The gantry of a dispensing machine travels on two parallel tracks, one on each side of the frame. This beam holds one track up between the front and rear posts.

Needs:
- Span 760 mm between 70 mm square steel posts.
- The top lies 1,049 mm above the floor. It takes a steel pad, 740 x 50 mm, centred on the span, that is milled level once the frame is complete. The pad's middle is 35 mm inside the beam's outer face.
- The outer face stands 1.5 mm inside the posts' outer faces, for a sheet wall with M4 screws at mid-span and 330 mm to each side, 55 mm below the beam's top.
- Parts up to 120 mm high pass below on a belt at 800 mm.
- Load: 200 N down, moving along the track, and 165 N sideways.
- Sag under load below 0.05 mm.
- 300 a year; one piece must suit both sides.

Stiffness decides here, since the track follows whatever the beam does. I use rectangular S235 tube, 70 x 110 x 4 mm, sawn to 760 mm, drilled in a jig and welded between the posts.

With 200 N at mid-span the sag is 200 x 760³ / (48 x 210,000 x 2,200,000) = 0.004 mm. Sideways, 165 N gives 0.007 mm. Both are far inside 0.05 mm, so the 110 mm depth is more than the load needs. It still leaves 139 mm over the belt for the parts.

The 70 mm width puts the pad on the tube's centre line, with 10 mm on each side for the weld, of which 4 mm is flat before the rounded corner. The wall's three M4 threads are cut straight into the 4 mm side. They sit at half the tube's height and symmetrically along it, so the same piece turned over serves the other side.

CAD program (build123d, mm):

```python
"""Side beam, along x with z up. The origin is the middle of the tube, so its top is at z = 55 and its outer face at y = 35."""

from build123d import *

RIGHT = (1, 0, 0)
BACK = (0, 1, 0)
UP = (0, 0, 1)
DEPTH = 900
POST = 70
WALL = 4
SIDE_SPAN = DEPTH - 2 * POST
SIDE_BEAM = 110
SIDE_SCREWS = (-330, 0, 330)  # along the beam from its middle
BELOW_FACE = (Align.CENTER, Align.CENTER, Align.MAX)
CUT = Mode.SUBTRACT


def at(origin, z=UP, x=None):
    """A place whose z axis points along z, and its x axis along x."""
    return Location(Plane(origin, x_dir=x or (BACK if abs(z[0]) > 0.9 else RIGHT), z_dir=z))


def holes(points, out, d, depth, lead_in=0):
    """Holes into the face that looks along out."""
    with Locations(*[at(p, out) for p in points]):
        Cylinder(d / 2, depth, align=BELOW_FACE, mode=CUT)
        if lead_in:
            Cone(d / 2, d / 2 + lead_in, lead_in, align=BELOW_FACE, mode=CUT)


def tube(w, h, wall, length):
    """Rectangular steel tube along x, w wide in y and h high in z."""
    with BuildPart() as bar:
        with BuildSketch(Plane.YZ):
            RectangleRounded(w, h, 1.5 * wall)
            RectangleRounded(w - 2 * wall, h - 2 * wall, wall / 2, mode=CUT)
        extrude(amount=length / 2, both=True)
    return bar.part


with BuildPart() as bar:
    add(tube(POST, SIDE_BEAM, WALL, SIDE_SPAN))
    holes([(x, POST / 2, 0) for x in SIDE_SCREWS], BACK, 4, WALL)

result = bar.part
```
